Subject: second gear in a pad drive, 100,000 a year.

It takes the motion from a brass worm and hands it to a spur gear. Heights are from the gearbox's datum plane. It turns freely on a fixed, hardened 3 mm pin, between a boss at 36.6 and another at 52.75.

The worm has one right-hand start, module 0.7, pitch diameter 8, lead angle 5°. Its axis crosses at height 46, 13.1 mm from the pin. The reduction there is 26:1. The spur gear has 34 teeth, module 0.8, 20°, profile shift -0.3, and lies between 36.6 and 43.1, its axis 18.4 mm away. The reduction there is 34:12. The housing leaves a radius of 10.6 mm round the pin.

It runs at about 255 rpm in grease, with 17 N at the worm's teeth and 36 N at the limit. Noise matters, as the robot works indoors.

Acetal runs quietly and slides well on brass and on a steel pin, so both sets of teeth are one acetal piece. It is moulded with its pinion; the 26 helical teeth are then hobbed, so that they run true to the bore.

The centre distance of 13.1 mm gives the wheel an 18.2 mm pitch diameter. Its face is 4.4 mm wide, centred on the worm at height 46, with teeth leaning 5° to match the lead.

The pinion below has 12 teeth of module 0.8. So few would be undercut, so they are shifted +0.3, which the mating gear's -0.3 balances. It is 7.2 mm long and covers the spur gear's full width. All roots are rounded 0.38 x module.

The bore is 3.2 mm. A 6 mm boss carries the piece up to 52.4, leaving 0.35 mm of end float. A recess in the wheel's upper face leaves a 2.2 mm web, closer to the teeth in thickness, so it shrinks evenly.

CAD program (build123d, mm):

```python
"""Worm wheel."""

import math
from build123d import *

RIB_DRAFT = 0.6
MID_M = 0.8
PINION_TEETH = 12
SHIFT = 0.3
BACKLASH = 0.08
ROOT_FILLET = 0.38  # times the module, at the foot of every tooth
WORM_M = 0.7
WORM_TEETH = 26
WORM_PITCH_D = 8
WORM_LEAD_ANGLE = math.degrees(math.atan(WORM_M / WORM_PITCH_D))
GEAR_Z = 36.6
WORM_WHEEL_Z = (43.8, 48.2)
GEAR_TOP_Z = 52.4
PIN_D = 3


def slope(degrees):
    return math.tan(math.radians(degrees))


def polar(r, degrees, centre=(0, 0)):
    return centre[0] + r * math.cos(math.radians(degrees)), centre[1] + r * math.sin(math.radians(degrees))


def pin(at, d, z0, z1, draft=RIB_DRAFT):
    """A boss or core pin, d across at z0, that narrows toward z1."""
    plane, length = Plane((*at, z0), x_dir=(1, 0, 0), z_dir=(0, 0, math.copysign(1, z1 - z0))), abs(z1 - z0)
    return Solid.make_cone(d / 2, d / 2 - length * slope(draft), length, plane) if draft else Solid.make_cylinder(d / 2, length, plane)


def lines(*points):
    return [Edge.make_line(a, b) for a, b in zip(points, points[1:])]


def teeth(module, count, shift=0):
    """The outline of an involute spur gear, 20 degrees, with a tooth on +X. Below the base circle each flank runs radially into the root's fillet."""
    pitch, angle, rounding = module * count / 2, math.radians(20), ROOT_FILLET * module
    base, tip, root = pitch * math.cos(angle), pitch + module * (1 + shift), pitch - module * (1.25 - shift)
    involute = lambda a: math.tan(a) - a
    half = lambda r: math.degrees((math.pi / 2 + 2 * shift * math.tan(angle) - BACKLASH / module) / count + involute(angle) - involute(math.acos(min(base / r, 1))))
    heel, foot = math.sqrt(root * (root + 2 * rounding)), half(base) + math.degrees(math.asin(rounding / (root + rounding)))  # where the fillet meets flank and root
    step, edges = 360 / count, []
    radii = [base + (tip - base) * k for k in (0, 0.15, 0.5, 1)]
    for mid in (k * step for k in range(count)):
        for way in (-1, 1):
            flank, turn = [polar(r, mid + way * half(r)) for r in radii], mid + way * half(base)
            edges += [Edge.make_spline(flank), *lines(flank[0], polar(heel, turn)), Edge.make_tangent_arc(polar(heel, turn), polar(-1, turn), polar(root, mid + way * foot))]
        edges += [Edge.make_three_point_arc(*[polar(tip, mid + a) for a in (-half(tip), 0, half(tip))]), Edge.make_three_point_arc(*[polar(root, mid + a) for a in (foot, step / 2, step - foot)])]
    return Face(Wire(edges))


def half_section(*points):
    """A half section of (radius, z) corners, to be revolved about Z; a third number rounds a corner."""
    face = Face(Wire.make_polygon([(r, 0, z) for r, z, *_ in points]))
    for r, z, rounding in (point for point in points if len(point) == 3):
        face = face.fillet_2d(rounding, [face.vertices().sort_by_distance((r, 0, z))[0]])
    return face


def recess(r0, r1, z0, z1):
    """A ring-shaped pocket that leaves a gear its web."""
    return half_section((r0, z0), (r1, z0), (r1 - 0.2, z1), (r0 + 0.2, z1))


width = WORM_WHEEL_Z[1] - WORM_WHEEL_Z[0]
twist = math.degrees(width * slope(WORM_LEAD_ANGLE) / (WORM_M * WORM_TEETH / 2))
with BuildPart() as gear:  # the wheel's teeth are right-handed, at the worm's lead angle
    extrude(teeth(MID_M, PINION_TEETH, SHIFT).moved(Pos(0, 0, GEAR_Z)), WORM_WHEEL_Z[0] - GEAR_Z, dir=(0, 0, 1))
    add(Solid.extrude_linear_with_rotation(Pos(0, 0, WORM_WHEEL_Z[0]) * Rot(0, 0, -twist / 2) * teeth(WORM_M, WORM_TEETH), (0, 0, WORM_WHEEL_Z[0]), (0, 0, width), twist))
    add(pin((0, 0), 2 * PIN_D, WORM_WHEEL_Z[1], GEAR_TOP_Z))
    revolve(recess(PIN_D, WORM_M * (WORM_TEETH / 2 - 3.7), WORM_WHEEL_Z[1], WORM_WHEEL_Z[0] + 2.2), Axis.Z, mode=Mode.SUBTRACT)
    add(pin((0, 0), PIN_D + 0.2, GEAR_Z, GEAR_TOP_Z, 0), mode=Mode.SUBTRACT)

result = gear.part
```
